Dust bin for a robot vacuum cleaner, lifted out upward. Datum: robot centre at floor level; y rearward, z up.

Its well leaves x ±99.4 and y −62.4 to 19.7, measured at z 64.8, and narrows downward by 0.7 degrees. At x ±60 two ribs stand in 0.3 mm from its front wall and hold the bin against the foam behind. In front the well's floor is at z 47.8; it then slopes down along y + z = 18.4, and behind y −13.4 it reaches z 14. Dirty air enters by a soft lip, 64 × 11, centred on the slope at y −21.7. Air leaves rearward by a rubber-framed filter, 150 × 28, centred at x −9, z 39. Foam and a switch lever press on the rear wall, down to z 19.

The cover closes on the rim at z 64.8, through a foam gasket that reaches 3.2 mm in from the edge; its rib hangs inside the rear wall at y 15.9, down to z 58. Its latch arms, 14 wide at y −16, hang just outside x ±92, catch at z 53 and flare to x ±98.6 at z 45; a finger must get under them. Hold 250 ml and 0.2 kg, at 2,500 Pa of suction. The owner should see the dirt. 100,000 yearly.

To hold the most dirt I let the tub follow the well with 0.4 mm of play, and 0.1 mm at the two ribs: a shelf in front, the slope, and a deep foot behind. Clear PC shows how full it is, and is tough if the bin is dropped.

Walls of 1.8 mm are enough. The weakest is the strip between the filter's window and the rim, 150 mm long and held only at its ends. With the inlet blocked it sees up to 0.75 × 0.0025 × (150 / 1.8)² = 13 MPa, and PC yields at about 60 MPa. It bows inward until it leans on the cover's rib, 1.6 mm away, where the rim still lies under the gasket. The tub parts at its rim and narrows downward by 0.7 degrees, so it also slides easily into the well.

At each end a channel 7 mm deep and 20 mm wide takes the latch arm and leaves room for a finger. In it a barb stands out 1 mm, flat below and ramped above, so the cover snaps on by a push. The inlet is cut in the slope and the filter's window in the rear wall. The window and the two barbs need slides in the mould. The rear bottom edge is bevelled, so that the bin rides past foam and switch as it goes down.

CAD program (FreeCAD, mm):

```python
"""Bin."""

import math
import FreeCAD as App
import Part
from FreeCAD import Vector

DRAFT = 0.7
CORNER = 1
FLOOR_Z = 14
ROLLER_Y = -41
ROLLER_Z = 17.8
FRAME_R = 20.5
THROAT_W = 64
BIN_X, BIN_Y0, BIN_Y1, BIN_FOOT_Y, BIN_SHELF_Z, BIN_Z, BIN_T = 99, -62, 19.3, -13, 48.2, 64.8, 1.8
BIN_SLOPE, INLET_RISE = 19, 2.5  # y + z on the sloping face; the inlet lies so far up it from the point nearest the roller's axis
BIN_LATCH_X = 92
BIN_LATCH_Y = -16
BIN_LATCH_Z = 53
BIN_BARB = 1
THUMB_ROOM = 20
FILTER_X = -9
FILTER_Z = 39
FILTER_W = 150
FILTER_H = 28
SLOPE = math.tan(math.radians(DRAFT))
XY = App.Placement()
XZ = App.Placement(Vector(0, 0, 0), App.Rotation(Vector(1, 0, 0), 90))
YZ = App.Placement(Vector(0, 0, 0), App.Rotation(Vector(1, 1, 1), 120))


def polar(r, angle):
    return r * math.cos(math.radians(angle)), r * math.sin(math.radians(angle))


def poly(*corners, z=0):
    """Corners are (x, y) or (x, y, radius)."""
    points = [Vector(corner[0], corner[1], z) for corner in corners]
    turns = []
    for i, point in enumerate(points):
        if len(corners[i]) < 3:
            turns.append((point, point, point))
            continue
        r = corners[i][2]
        back = (points[i - 1] - point).normalize()
        ahead = (points[(i + 1) % len(points)] - point).normalize()
        half = back.getAngle(ahead) / 2
        reach = r / math.tan(half)
        middle = point + (back + ahead).normalize() * (r / math.sin(half) - r)
        turns.append((point + back * reach, middle, point + ahead * reach))
    edges = []
    for i, (start, middle, end) in enumerate(turns):
        edges.append(Part.LineSegment(turns[i - 1][2], start).toShape())
        if len(corners[i]) == 3:
            edges.append(Part.Arc(start, middle, end).toShape())
    return Part.Wire(edges)


def rect(x0, x1, y0, y1, r):
    return poly((x0, y0, r), (x1, y0, r), (x1, y1, r), (x0, y1, r))


def prism(wire, z0, z1, on=XY):
    """The profile at z0, drawn out to z1."""
    solid = Part.Face(wire).extrude(Vector(0, 0, z1 - z0))
    solid.Placement = on * App.Placement(Vector(0, 0, z0), App.Rotation())
    return solid


def middle_of(edge):
    return edge.valueAt((edge.FirstParameter + edge.LastParameter) / 2)


def is_sharp(solid, edge):
    point = middle_of(edge)
    faces = [face for face in solid.Faces if any(edge.isSame(other) for other in face.Edges)]
    normals = [face.normalAt(*face.Surface.parameter(point)) for face in faces]
    return math.degrees(normals[0].getAngle(normals[-1])) > 10


def rounded(solid, r, open_at):
    """Rounds a solid's sharp edges, but for those of its open face, which lies at this height."""
    return solid.makeFillet(r, [edge for edge in solid.Edges if abs(middle_of(edge).z - open_at) > 0.01 and is_sharp(solid, edge)])


THROAT_Y, THROAT_Z = ROLLER_Y + polar(FRAME_R, 45)[0], ROLLER_Z + polar(FRAME_R, 45)[1]
BELLOWS_H = (BIN_SLOPE - THROAT_Y - THROAT_Z) / math.sqrt(2)
INLET_Y = THROAT_Y + (BELLOWS_H - INLET_RISE) / math.sqrt(2)


def bin_steps(grow, top, bottom, valley, crest):
    """The bin's front from the side, grown all round: a shelf over the roller, a slope, and the foot behind it."""
    foot, shelf, slope = BIN_FOOT_Y - grow, BIN_SHELF_Z - grow, BIN_SLOPE - grow * math.sqrt(2)
    return [(40, top), (-80, top), (-80, shelf), (slope - shelf, shelf, valley), (foot, slope - foot, valley), (foot + 0.2, bottom, crest)]


def bin_rear(z):
    return BIN_Y1 - (BIN_Z - z) * SLOPE


def through_rear(wire, y0, y1):
    return prism(wire, -y0, -y1, XZ)


def bin_plan(less, z):
    """The bin's outline at a height, less a wall and the draft."""
    less += (BIN_Z - z) * SLOPE
    valley = CORNER + less
    x, y, end = BIN_LATCH_X - less, THUMB_ROOM / 2 + less, BIN_X - less
    right = [
        (end, BIN_Y0 + less, 5 - less),
        (end, BIN_LATCH_Y - y, 4.5 - less),
        (x, BIN_LATCH_Y - y, valley),
        (x, BIN_LATCH_Y + y, valley),
        (end, BIN_LATCH_Y + y, 4.5 - less),
        (end, BIN_Y1 - less, 5 - less),
    ]
    return poly(*right, *[(-u, v, r) for u, v, r in right[::-1]], z=z)


def bin_tub(less):
    """The bin, less a wall. It has a channel for a latch at each end, and a lead-in behind for the filter's seal and the bin switch."""
    valley, floor = CORNER + less, FLOOR_Z + less
    heel = bin_rear(FLOOR_Z) - 3 - 1.2 * less
    plan = Part.makeLoft([bin_plan(less, 0), bin_plan(less, BIN_Z)], True, True)
    side = poly(*bin_steps(-less, BIN_Z, floor, valley, 4 - less), (heel, floor, 4 - less), (heel + 12, floor + 20))
    solid = plan.common(prism(side, -120, 120, YZ)).Solids[0]
    return rounded(solid, CORNER + BIN_T - less, BIN_Z)


barb = [(BIN_LATCH_X - 0.5, BIN_LATCH_Z), (BIN_LATCH_X + BIN_BARB, BIN_LATCH_Z), (BIN_LATCH_X + BIN_BARB, BIN_LATCH_Z + 0.6), (BIN_LATCH_X - 0.5, BIN_LATCH_Z + 4)]
barbs = [through_rear(poly(*[(s * x, z) for x, z in barb]), BIN_LATCH_Y - 3, BIN_LATCH_Y + 3) for s in (-1, 1)]
inlet = prism(rect(-THROAT_W / 2, THROAT_W / 2, INLET_Y - 3.8, INLET_Y + 4, 1.5), BIN_SHELF_Z, BIN_SLOPE - INLET_Y - 6)
filter_window = rect(FILTER_X - FILTER_W / 2, FILTER_X + FILTER_W / 2, FILTER_Z - FILTER_H / 2, FILTER_Z + FILTER_H / 2, 3)

tub = bin_tub(0).cut(bin_tub(BIN_T))
tub = tub.fuse(barbs).removeSplitter()
tub = tub.cut(inlet)
tub = tub.cut(through_rear(filter_window, BIN_Y1 - 4, BIN_Y1 + 1))

result = tub
Part.show(result)
```
